A radial jaw of a ring-stretching gripper carries a finger and is moved from below by a crank. Radii are from the gripper's axis, heights from the slot floor.

1. Slot: foot space 13 × 9.5 mm, neck 8.3 mm wide, 14.5 mm deep overall, ending at radius 42.
2. Travel: 21 mm outward.
3. Crank: 4 mm thick, eye radius 2.7, with a 3 × 8 mm cross pin. The pin is at radius 22.5 when shut and moves between heights 2.2 and 8.
4. Two equal jaws lie at ±120° and close at the same time. Others at ±60° reach in to 11.4.
5. At the centre: an 11 mm nut on the floor, and a 25 mm hub from height 9.7 up. From height 11.7 up, arms leave the hub at ±30°, up to 5.5 mm wide there, with 1.6 mm fillets at their roots.
6. Finger: M3 screws at 5 mm pitch, key 5.5 wide and 1 high.
7. Load: 133 N radially at height 76; 40 N vertically.
8. Dry air, light grease; 600 a year.

The jaw must resist tilting most when it is fully out, so its foot reaches in as far as the centre allows. The heel stands 4 mm from the axis; three feet this wide would meet at 3.7 mm. Open, 16.5 mm is still guided. The finger load makes 9.5 N m about the foot, or about 575 N at each end of that length.

It is milled from 16MnCr5, case-hardened and ground. The foot is 12.92 × 9.42 mm, with 0.08 mm play. The 7.5 mm neck stays clear of the slot and starts at radius 12.7, just outside the hub. A 12 mm round notch clears the nut.

A pocket 4.2 mm wide and 10.9 mm deep takes the crank, whose eye rises to 10.7. The cross slot for the pin is 3.1 mm wide and closed at both ends, so the pin cannot wander out. On top, a 5.5 mm channel between two rails locates the finger over five M3 holes.

The part in FreeCAD (millimetres):

```python
"""Slide A."""

import math
import FreeCAD as App
import Part
from FreeCAD import Vector

ROOT_R = 0.5  # in the inside corners of hardened pieces
DRILL_POINT = 140
PITCH = {2: 0.4, 2.5: 0.45, 3: 0.5, 4: 0.7, 5: 0.8, 6: 1}
SLOT_FOOT_W = 13
SLOT_FOOT_H = 9.5
SLIDE_PLAY = 0.08
SLIDE_FOOT_W = SLOT_FOOT_W - SLIDE_PLAY
SLIDE_FOOT_H = SLOT_FOOT_H - SLIDE_PLAY
SLIDE_END = 37.5
SLIDE_NECK_W = 7.5
SLIDE_NECK_START = 12.7
SLIDE_NECK_CORNER = 1  # clears the fillets between the hub and its arms
SLIDE_H = 16
SLIDE_HEEL = {"A": 4, "B": 11.4}  # a foot keeps its full width up to this blunt end; A's reach on under the hub
HEEL_NOTCH_D = 12  # round the nut at the centre
HEEL_LEAD = 0.5
CHANNEL_W = 5.5
CHANNEL_DEPTH = 1
FINGER_HOLES = [15 + 5 * k for k in range(5)]
FINGER_THREAD = (3, 6)  # size, depth; those that open over the crank take 4.5 of screw
SLIDE_POCKET = (9.2, 7, 4.2, 10.9)  # for the crank: inward and outward of the drive pin, width, depth
CROSS_SLOT = (3.1, 10, 1.3, 10)  # for the drive pin, shut at both ends: width, length, corner, depth
PIN_R = {"A": sum(FINGER_HOLES[1:3]) / 2, "B": sum(FINGER_HOLES[2:4]) / 2}  # with the jaw shut; the eye rises between two finger screws


def tapped(d, depth):
    return [(d, depth), (d - PITCH[d], depth + 2 * PITCH[d])]


def point_length(d):
    return d / 2 / math.tan(math.radians(DRILL_POINT / 2))


def drill(steps):
    """What a stepped hole takes out, from z = 0 down."""
    down = Vector(0, 0, -1)
    d, depth = steps[-1]
    point = Part.makeCone(d / 2, 0, point_length(d), Vector(0, 0, -depth), down)
    bores = [Part.makeCylinder(d / 2, depth, Vector(0, 0, 0), down) for d, depth in steps]
    return point.multiFuse(bores).removeSplitter()


def slide_outline(triple, stock=0):
    """The foot seen from above, with stock on its flanks."""
    heel, side, corner = SLIDE_HEEL[triple], SLIDE_FOOT_W / 2 + stock, HEEL_LEAD + stock
    foot = Part.Face(Part.makePolygon([
        Vector(SLIDE_END, -side, 0),
        Vector(SLIDE_END, side, 0),
        Vector(heel + corner, side, 0),
        Vector(heel, side - corner, 0),
        Vector(heel, corner - side, 0),
        Vector(heel + corner, -side, 0),
        Vector(SLIDE_END, -side, 0),
    ]))
    notch = Part.Face(Part.Wire(Part.makeCircle(HEEL_NOTCH_D / 2)))
    return foot.cut(notch).Faces[0]


def cross_slot(triple):
    width, length, corner, depth = CROSS_SLOT
    slot = Part.makeBox(width, length, depth, Vector(PIN_R[triple] - width / 2, -length / 2, 0))
    return slot.makeFillet(corner, [e for e in slot.Edges if e.BoundBox.ZLength > depth - 0.01])


triple = "A"

inward, outward, width, depth = SLIDE_POCKET

slide = slide_outline(triple).extrude(Vector(0, 0, SLIDE_FOOT_H))
heel = [e for e in slide.Edges if e.BoundBox.ZLength < 0.01
        and e.CenterOfMass.x < max(SLIDE_HEEL[triple], HEEL_NOTCH_D / 2) + 0.01
        and abs(e.CenterOfMass.y) < SLIDE_FOOT_W / 2 - HEEL_LEAD]
slide = slide.makeChamfer(HEEL_LEAD, heel)

neck = Part.makeBox(SLIDE_END - SLIDE_NECK_START, SLIDE_NECK_W, SLIDE_H, Vector(SLIDE_NECK_START, -SLIDE_NECK_W / 2, 0))
neck = neck.makeFillet(SLIDE_NECK_CORNER, [e for e in neck.Edges if e.BoundBox.ZLength > SLIDE_H - 0.01
                                           and e.CenterOfMass.x < SLIDE_NECK_START + 0.01])
slide = slide.fuse(neck).removeSplitter()
shoulder = [e for e in slide.Edges if e.BoundBox.ZLength < 0.01 and abs(e.CenterOfMass.z - SLIDE_FOOT_H) < 0.01]
slide = slide.makeFillet(ROOT_R, [e for e in shoulder if e.CenterOfMass.x > SLIDE_NECK_START - 0.01
                                  and abs(e.CenterOfMass.y) < SLIDE_NECK_W / 2 + 0.01])

slide = slide.cut(Part.makeBox(2 * SLIDE_END, CHANNEL_W, CHANNEL_DEPTH,
                               Vector(-SLIDE_END, -CHANNEL_W / 2, SLIDE_H - CHANNEL_DEPTH)))
finger_hole = drill(tapped(*FINGER_THREAD))
for x in FINGER_HOLES:
    slide = slide.cut(finger_hole.translated(Vector(x, 0, SLIDE_H - CHANNEL_DEPTH)))

r = width / 2
x1, x2 = PIN_R[triple] - inward, PIN_R[triple] + outward
pocket = Part.Wire([
    Part.LineSegment(Vector(x1 + r, -r, 0), Vector(x2 - r, -r, 0)).toShape(),
    Part.Arc(Vector(x2 - r, -r, 0), Vector(x2, 0, 0), Vector(x2 - r, r, 0)).toShape(),
    Part.LineSegment(Vector(x2 - r, r, 0), Vector(x1 + r, r, 0)).toShape(),
    Part.Arc(Vector(x1 + r, r, 0), Vector(x1, 0, 0), Vector(x1 + r, -r, 0)).toShape(),
])
slide = slide.cut(Part.Face(pocket).extrude(Vector(0, 0, depth)))
slide = slide.cut(cross_slot(triple)).removeSplitter()

result = slide
Part.show(result)
```
